- Upright of a tube guard on the left rear deck of a vineyard robot.
- From the centre of its foot, the post's axis rises to a joint 125 mm back and 572 mm up.
- There it meets a brace of 40 mm square tube, which runs on 230 forward and 202 up.
- Two level rails of the same tube come from the leg ahead and end on its front face, 401 and 506 above the foot.
- It stands on a flat sheet foot with a 12 mm drain hole under it.
- It sees knocks from canes and people, but no working load.
- The brace is open at the top, so rain runs down inside.
- 40 a year.

With square tube arriving at three joints, the same 40 mm section gives flat faces to weld on and a corner that closes without plates. A 2 mm wall in S235 is enough for knocks and easy to weld.

The axis is √(125² + 572²) = 585 mm long and leans 12.3° from upright. The foot is sawn at that angle, so it sits flat on the sheet. The brace turns off by 61°, so the top is mitred at half of that, 30.5°, and both cut faces match.

The tube stays open at both ends. Rain from the brace runs straight through to the drain hole and doesn't stand inside. The rails butt against the plain front face, so the post needs no holes.

CAD program (CadQuery, mm):

```python
"""Guard post, drawn lying down: its axis runs along x from the centre of its foot, and its front face looks toward +z."""

from math import atan2, degrees, hypot, radians, tan
import cadquery as cq

STATION_TUBE = 40
STATION_PATH = [(-25, 1088), (100, 1660), (-130, 1862)]


def station_tube(length, start, end):
    """Square tube along x from 0, its ends mitred by so many degrees."""
    h, wall = STATION_TUBE, 2
    blank = cq.Workplane("YZ", origin=(-h, 0, 0))
    outer = blank.rect(h, h).extrude(length + 2 * h).edges("|X").fillet(2 * wall)
    inner = blank.rect(h - 2 * wall, h - 2 * wall).extrude(length + 2 * h).edges("|X").fillet(wall)
    a, b = h * tan(radians(start)), h * tan(radians(end))
    mitred = (
        cq.Workplane("XZ")
        .polyline([(-a, -h), (length - b, -h), (length + b, h), (a, h)])
        .close()
        .extrude(h, both=True)
    )
    return outer.cut(inner).intersect(mitred)


STATION_LEGS = [(hypot(b[0] - a[0], b[1] - a[1]), degrees(atan2(b[1] - a[1], b[0] - a[0]))) for a, b in zip(STATION_PATH, STATION_PATH[1:])]
STATION_LEAN, STATION_MITRE = 90 - STATION_LEGS[0][1], (STATION_LEGS[1][1] - STATION_LEGS[0][1]) / 2

result = station_tube(STATION_LEGS[0][0], -STATION_LEAN, -STATION_MITRE)
```
